At the tip of an air cylinder's rod we need a carrier for a soft seal, which also brings test air to that seal.

Measure from the outer face of the rod's lock nut, forward along the axis. The M5 rod thread projects 7.5 mm beyond the nut. The carrier must be adjustable on it, by 1 mm inward and 2.5 outward, and the nut then locks it with a spanner on each. The back of the seal's 16 mm face sits 28 mm from the nut. Behind that face is a plain rubber neck, 11.4 in diameter and 4.5 long with a 3 mm bore, which has to grip and seal without glue and be pulled out when worn.

Air at 1 bar enters from the side, 17.5 mm from the nut, by an M5 fitting with a 4.5 mm thread, an 8 mm hexagon and a 1 mm sealing washer. The push is 100 N. Indoors, dry; 20 a year.

The head is a short round bar with a thread at one end, a seat at the other and a side port between. I turn it from 303 stainless flat bar, which cuts freely and needs no plating inside the air way. The bar is 16 thick, so its own faces stay as spanner flats on an 18 mm round.

The rod thread is 9.5 deep, enough for the 8.5 mm it takes when set fully in. The seat is 11 mm across, 0.4 under the neck, so the rubber grips and seals. It is 5.5 deep, 1 mm more than the neck, because squeezed rubber needs somewhere to go.

A 3 mm passage runs back from the seat to meet the side port. About 2.6 mm of solid metal remains between this air way and the rod's hole, so test air cannot escape along the thread. The port gets a 10 mm spot face, 1.2 deep, since a washer would not seal on a curve and the hexagon is 9.2 across its corners.

CAD program (CadQuery, mm):

```python
"""Front head."""

import math
import cadquery as cq

TAP_DRILL = {3: 2.5, 4: 3.3, 5: 4.2, 8: 6.8}
POINT = 140  # drill point
LEAD_IN = 0.5
ROD_TAP, ROD_DRILL = 9.5, 12  # the head is set on the rod's thread, 1 in to 2.5 out, and locked by the nut
HEAD_L, HEAD_PORT = 28, 17.5
HEAD_D = (18, 25)
HEAD_AF = (16, 20)
SEAT_D, SEAT_DEEP, PASSAGE, PORT_TAP = 11, 5.5, 3, 5.5
SPOT_D = 10
SPOT_DEEP = 1.2


def drilled(*profile):
    """Hole down from z = 0, by its (radius, z) points, with a drill point at the end."""
    r, z = profile[-1]
    tip = z - r / math.tan(math.radians(POINT / 2))
    return (
        cq.Workplane("XZ")
        .polyline([(0, 0), *profile, (0, tip)])
        .close()
        .revolve(360, (0, 0), (0, 1))
    )


def tapped(d, thread, depth):
    drill = TAP_DRILL[d]
    return drilled((d / 2, 0), (d / 2, -thread), (drill / 2, -thread), (drill / 2, -depth))


def head_blank(d, af):
    spot_y = d / 2 - SPOT_DEEP
    rod_hole = tapped(5, ROD_TAP, ROD_DRILL).rotate((0, 0, 0), (1, 0, 0), 180)
    seat = drilled(
        (SEAT_D / 2 + LEAD_IN, 0),
        (SEAT_D / 2, -LEAD_IN),
        (SEAT_D / 2, -SEAT_DEEP),
        (PASSAGE / 2, -SEAT_DEEP),
        (PASSAGE / 2, -(HEAD_L - HEAD_PORT + 1)),
    ).translate((0, 0, HEAD_L))
    spot = (
        cq.Workplane("XZ", origin=(0, spot_y, HEAD_PORT))
        .circle(SPOT_D / 2)
        .extrude(-2 * SPOT_DEEP)
    )
    port = (
        tapped(5, PORT_TAP, spot_y - 0.5)
        .rotate((0, 0, 0), (1, 0, 0), -90)
        .translate((0, spot_y, HEAD_PORT))
    )
    return (
        cq.Workplane("XY")
        .circle(d / 2)
        .extrude(HEAD_L)
        .intersect(cq.Workplane("XY").rect(af, 2 * d).extrude(HEAD_L))
        .cut(rod_hole)
        .cut(seat)
        .cut(spot)
        .cut(port)
    )


result = head_blank(HEAD_D[0], HEAD_AF[0])
```
